- Job: a fixed point on a sensor turret's base, to which the turning yoke is locked in transport by an M8 screw from above.
- Datum: the turret's vertical axis and the top face of the base flange. The M8 screw stands at radius 172.
- Flange: aluminium, 15 thick, outer radius 187. A spare 10.5 hole lies at radius 170, right under the lug. Mounting bolts with 20 mm washers stand 65 to each side.
- Inside, a turning skirt reaches radius 149. Above, the yoke's lowest screw heads pass 35.6 over the flange.
- Load: if the drive runs against the lock, 333 N m at radius 172, or 1.94 kN sideways at the lug's top.
- Outdoors in salt air; the screw goes in and out for years.
- 40 a year.

The thread is used again and again in salt air, where paint would chip, so I mill the lug from 304 bar and leave it bare. A stainless screw can gall and seize in such a thread, so it gets anti-seize paste each time it goes in. The post is 16 x 18 and 28 high, which keeps it 7.6 clear of the yoke's screw heads. It takes 14 mm of M8 thread. At the top of the 8 mm base the load bends it with 1.94 kN × 20 mm; over a section modulus of 768 mm³ that is 50 MPa, low for 304. A 1 mm blend eases the root.

The base is 57 x 18 and takes four M4 screws, two on each side of the post. The nearest are 15.5 from the middle, so their threads miss the spare hole underneath. They are staggered by 6 mm. Tipping about the base's end puts about 580 N on the far screw.

The model, in CadQuery:

```python
"""Stow lug. The origin is on the M8 screw's axis, at the flange's top face; z is up, and the turret's axis stands at y = 172."""

import cadquery as cq

PITCH = {3: 0.5, 4: 0.7, 5: 0.8, 6: 1.0, 8: 1.25, 10: 1.5, 12: 1.75, 16: 2.0}  # ISO 261 coarse
TAP_DRILL = {3: 2.5, 4: 3.3, 5: 4.2, 6: 5.0, 8: 6.8, 10: 8.5, 12: 10.2, 16: 14.0}
CLEAR = {3: 3.4, 4: 4.5, 5: 5.5, 6: 6.6, 8: 9.0, 10: 11.0}  # ISO 273 medium
LEAD = 0.5  # chamfer round the post's top


def both(*points):
    """Each point and its mirror image across x = 0."""
    return [(side * x, y) for x, y in points for side in (1, -1)]


LUG_BASE = (57, 18, 8)
LUG_POST = 16
LUG_H = 28
LUG_SCREWS = both((24, 3), (15.5, -3))
LUG_BLEND = 1


def tapped(size, depth, z):
    """Blind threads: the drill goes 2.5 pitches deeper and ends in its point."""
    core, floor = TAP_DRILL[size], depth + 2.5 * PITCH[size]
    return (
        cq.Workplane("XZ", origin=(0, 0, z))
        .polyline([
            (0, 0),
            (size / 2, 0),
            (size / 2, -depth),
            (core / 2, -depth),
            (core / 2, -floor),
            (0, -floor - 0.18 * core),
        ])
        .close()
        .revolve(360, (0, 0, 0), (0, 1, 0))
    )


base = cq.Workplane("XY").box(*LUG_BASE, centered=(True, True, False)).edges("|Z").fillet(1)
post = (
    cq.Workplane("XY")
    .box(LUG_POST, LUG_BASE[1], LUG_H, centered=(True, True, False))
    .faces(">Z")
    .edges()
    .chamfer(LEAD)
)

lug = (
    base.union(post)
    .edges("|Y")
    .edges(cq.selectors.BoxSelector(
        (-LUG_POST / 2 - 1, -1, LUG_BASE[2] - 1),
        (LUG_POST / 2 + 1, 1, LUG_BASE[2] + 1),
    ))
    .fillet(LUG_BLEND)
)
lug = (
    lug.copyWorkplane(cq.Workplane("XY", origin=(0, 0, LUG_BASE[2])))
    .pushPoints(LUG_SCREWS)
    .hole(CLEAR[4], LUG_BASE[2])
)
lug = lug.cut(tapped(8, 14, LUG_H))  # takes the stow screw in transport

result = lug
```
